Each hand of a dancing toy is a clear dome lit from inside. This part joins dome and lamp board to the forearm. Distances run along the forearm's axis from its open end.

1. The forearm is split lengthwise and closes round this part. Its mouth is 24.8 mm wide for 3.5 mm inward, then widens to 28.6 mm. The narrow part has 0.3 mm chamfers at both ends.
2. The dome has a 42 mm round rim, 1.7 mm deep, ending 3.8 mm outside the forearm. That end has a 0.4 mm chamfer, and one side of the rim a flat 0.5 mm deep and 9 mm wide.
3. The lamp board is 26 mm across and 1.2 mm thick, its inner face 1.5 mm outside the forearm. It has a 3.2 mm hole in the middle and a 2.2 mm one 8.5 mm off.
4. A post with a 3 mm peg, 5.5 mm long, clamps the board from the dome's side.
5. Two 0.8 mm wires, 3.6 mm apart, reach the board 7.5 mm from its middle, opposite the smaller hole, and mustn't be twisted.
6. A child may pull the dome with 90 N.

Make 400,000 a year; left and right are alike.

A split forearm can close behind a collar, so the pull needn't hang on cement. The collar is 27.4 mm across and 1.3 mm thick, on a neck of 24.6 mm. The neck's wall is 1.2 mm, and 90 N on its 88 mm² is about 1 MPa. Cement only stops the ring from turning, which would twist the wires.

ABS suits that cement and moulds thin. The collar is an undercut, so two slides form the neck.

Beyond the forearm the ring flares to 44.6 mm. Its rim surrounds the dome's with 0.1 mm of room, 1.9 mm deep, for the second cement joint. That one does carry the pull. The dome's chamfer and flat leave it 1.3 mm of depth over some 123 mm of edge: 90 N on 160 mm², about 0.6 MPa.

Inside, a boss 6 mm across carries the board at its height and grips the post's peg in a slightly tapered bore. A 1.9 mm pin enters the board's second hole, so the board can't turn. Opposite it, a 5.6 mm hole lets the wires through.

CAD program (build123d, mm):

```python
"""Wrist ring. Its neck and collar are cemented in the forearm, so that it can't twist the wires; the lamp board sits on the boss inside.
Z is the forearm's axis: the forearm's open end lies at z = -36, and the dome lies beyond it, toward -Z."""

import math
from build123d import *

CORNER, ROOT = 0.7, 0.5  # inside radii: between walls, and at the roots of ribs and bosses
DRAFT = 0.8
WRIST_R = 14
WRIST_T = 36
RING_R, RING_T, RING_RIM, RING_NECK, RING_TOP = 22.3, 38.7, 3, 12.3, 31
DOME_R = 21
LAMP_T = 37.5
POST_PEG = 3
LAMP_KEY, LAMP_WIRES = (8.5, 0), (-7.5, 0)


def outline(corners):
    face = Face(Wire.make_polygon([corner[:2] for corner in corners]))
    for u, v, *radius in corners:
        if radius:
            face = face.fillet_2d(radius[0], [face.vertices().sort_by_distance((u, v, 0))[0]])
    return face if face.normal_at().Z > 0 else -face


def rod(start, end, d, draft=0, lead=0):
    """A round pin, d across at its start; it widens toward its end by the draft, and has a chamfer of lead there."""
    way = Vector(end) - Vector(start)
    plane = Plane(start, z_dir=way)
    if lead:
        tip = d / 2 + way.length * math.tan(math.radians(draft))
        return plane.location * turned([(0, 0), (d / 2, 0), (tip, way.length - lead), (tip - lead, way.length), (0, way.length)])
    if not draft:
        return Solid.make_cylinder(d / 2, way.length, plane)
    return Solid.make_cone(d / 2, d / 2 + way.length * math.tan(math.radians(draft)), way.length, plane)


def turned(corners):
    """A solid of revolution about Z from (radius, z) corners."""
    return Solid.revolve(Plane.XZ.location * outline(corners), 360, Axis.Z)


rim, floor = -RING_T - RING_RIM, -RING_TOP - 1.3
with BuildPart() as ring:
    add(turned([(POST_PEG / 2 - 0.05, -RING_TOP), (RING_NECK + 1.4, -RING_TOP), (RING_NECK + 1.4, floor), (RING_NECK, floor - 0.05, ROOT), (RING_NECK, -WRIST_T, ROOT),
                (WRIST_R + 0.3, -WRIST_T - 0.05), (RING_R, -RING_T, 0.6), (RING_R - 0.05, rim), (DOME_R + 0.12, rim), (DOME_R + 0.1, -RING_T - 1.1, ROOT),
                (DOME_R - 1.5, -RING_T - 1.1), (DOME_R - 2.2, -RING_T - 0.3), (WRIST_R + 0.3, -LAMP_T + 0.2), (RING_NECK - 1.2, -LAMP_T + 0.2), (RING_NECK - 1.3, floor, CORNER),
                (3.1, floor, ROOT), (3, -LAMP_T), (POST_PEG / 2 + 0.01, -LAMP_T)]))
    add([rod((*LAMP_KEY, floor + 0.5), (*LAMP_KEY, -LAMP_T), 3.6, -DRAFT), rod((*LAMP_KEY, floor), (*LAMP_KEY, -LAMP_T - 1.6), 1.9)])  # clocks the board
    add(rod((*LAMP_WIRES, -RING_TOP + 1), (*LAMP_WIRES, floor - 0.5), 5.6), mode=Mode.SUBTRACT)

result = ring.part
```
